Two arms, 255 mm to either side of its centre, carry a reactor's domed stainless lid and swing it up by 90°, so 12 are needed a year. Measured from the hinge axis with the lid shut, the dome's outer sphere of radius 2,041 mm has its centre 1,400 mm forward and 1,814 down; a locking ring round the lid reaches 981 mm from the lid's axis, with screw heads up to 12 mm above the hinge axis; the hinge has a 40 mm pin in a bush of 50 outside, and a cylinder's 40 mm pin sits 324 mm behind the axis and 118 above it, both in forks with gaps of 32 mm. The cylinder can push with up to 48 kN along a line that passes up to 345 mm from the hinge as the lid swings, and a 28 mm water hose has to follow the arm to the dome.

Dome, hinge and cylinder lie in one upright plane, so a single flat plate can join them. I cut it from 30 mm 304L, which leaves 1 mm at each side in the forks and welds to the stainless dome.

The front part sits on the dome for about a metre, which spreads the load over the thin skin. Its edge is cut square to a radius of 2,027 mm: it touches along the inner face and leaves about 4 mm under the outer one for weld.

Behind the dome the lower edge stays at least 50 mm over the ring's screw heads, and drops to the hinge only beyond the ring. Where the drop begins the arm is 195 mm deep, the least between dome and hinge. Even with the cylinder's full moment, 48 kN x 345 mm / (30 x 195² / 6 mm³) = 87 MPa.

Both eyes are bored after welding, so that the two arms share one hinge line. Two 8 mm holes near the top edge take the hose's ties.

The model, in CadQuery:

```python
"""Lid arm. Drawn about the hinge, as it lies on the shut lid."""

import math
import cadquery as cq

BORE_R, WALL, WATER_GAP, JACKET = 780, 12, 23, 6  # the vessel under the lid: radius of its bore, then thickness of wall, water gap and jacket
JACKET_R = BORE_R + WALL + WATER_GAP + JACKET
LUG_X = 255
HEAD_T = 50
CROWN_R = 2000
KNUCKLE_R = 100
SKIRT = 20
CROWN_Z = HEAD_T + SKIRT - math.sqrt((CROWN_R - KNUCKLE_R) ** 2 - (BORE_R - KNUCKLE_R) ** 2)  # centre of the crown's sphere
DOME_R = CROWN_R + JACKET_R - BORE_R
HINGE_Y = 1400
HINGE_Z = 110
TAIL_L = 345
TAIL_ANGLE = 20
LID_ARM_T = 30
HINGE_PIN = 40
HINGE_BUSH_D = 50
EYELET_D = 8
LID_EYELETS = ((-1000, 283), (-600, 268))


def polar(r, angle, v=0):
    """The point r along the ray at that angle, and v to its left."""
    c, s = math.cos(math.radians(angle)), math.sin(math.radians(angle))
    return r * c - v * s, r * s + v * c


crown = math.sqrt(DOME_R**2 - (LUG_X - LID_ARM_T / 2) ** 2)
tail = polar(TAIL_L, TAIL_ANGLE)
arm = (
    cq.Workplane("XY")
    .polyline([(-1750, 100), (-800, 100), (-400, 60), (-20, -67), (28, -64), (tail[0] + 18, tail[1] - 41), (tail[0] + 6, tail[1] + 44), (-750, 300), (-1400, 290), (-1750, 230)])
    .close()
    .extrude(LID_ARM_T)
    .union(cq.Workplane("XY").circle(70).extrude(LID_ARM_T))
    .union(cq.Workplane("XY").moveTo(*tail).circle(45).extrude(LID_ARM_T))
    .cut(cq.Workplane("XY").moveTo(*tail).circle(HINGE_PIN / 2).extrude(LID_ARM_T))
    .cut(cq.Workplane("XY").moveTo(-HINGE_Y, CROWN_Z - HINGE_Z).circle(crown).extrude(LID_ARM_T))
    .cut(cq.Workplane("XY").circle(HINGE_BUSH_D / 2).extrude(LID_ARM_T))
    .cut(cq.Workplane("XY").pushPoints(LID_EYELETS).circle(EYELET_D / 2).extrude(LID_ARM_T))
)

result = arm
```
